A robot's supply cables enter through a 152 × 64 mm window in its cast base, and this part closes the window and holds the two sockets. Seen from outside, from the window's centre, six M5 screws stand at x = −82, 0 and 82 and y = ±40; the power socket (58 mm barrel, four M4 screws on a 55.6 mm square) sits at (−44, 0) and the signal socket (24 mm barrel, four M3 screws on a 24.6 mm square) at (54, 12), with both flanges outside and no room for nuts behind. It sees powder, wiping and about 200 N when the large plug is pushed home; the yearly need is 200.

With no access for nuts, the plate itself must carry the socket threads. At 4 mm thick it gives an M4 screw 5.7 turns and an M3 screw 8.

The plug's push is small for it: 200 N on an 80 mm span, carried by the 42 mm that the barrel hole leaves of 100 mm of width, gives about 36 MPa, where 304 yields at about 205. The same stiffness keeps the edge flat between screws 82 mm apart.

Stainless 304 stands bare in a booth that is often wiped, with no paint to chip at the sockets. The outline is 180 × 94 mm with 6 mm corners, which leaves 14 mm or more of overlap round the window for a seal. Each barrel hole is 0.4 mm over its socket. A laser cuts outline and holes in one pass from flat sheet, and only the eight small threads are tapped afterwards.

CAD program (CadQuery, mm):

```python
"""Connector plate."""

import cadquery as cq

CLEAR = {5: 5.5}

PANEL_W = 180
PANEL_H = 94
PANEL_T = 4
PANEL_SCREWS = [(y, z) for y in (-82, 0, 82) for z in (-40, 40)]
# x, y, barrel, pitch, screw; with a square flange and four screws
SOCKETS = {
    # keyed flange socket MS3102 40-10, 29 poles: 4 of 80 A, 9 of 46 A, 16 of 13 A, 500 V, sealed
    "Power socket": (-44, 0, 58, 55.6, 4),
    # keyed flange socket MIL-DTL-38999 15-35, 37 poles, sealed
    "Signal socket": (54, 12, 24, 24.6, 3),
}

panel = (
    cq.Workplane("XY")
    .box(PANEL_W, PANEL_H, PANEL_T, centered=(True, True, False))
    .edges("|Z")
    .fillet(6)
    .faces(">Z")
    .workplane(origin=(0, 0, PANEL_T))
    .pushPoints(PANEL_SCREWS)
    .hole(CLEAR[5])
)

for x, y, barrel, pitch, screw in SOCKETS.values():
    panel = (
        panel.faces(">Z")
        .workplane(origin=(x, y, PANEL_T))
        .hole(barrel + 0.4)
        .faces(">Z")
        .workplane(origin=(x, y, PANEL_T))
        .rarray(pitch, pitch, 2, 2)
        .hole(screw)
    )

result = panel
```
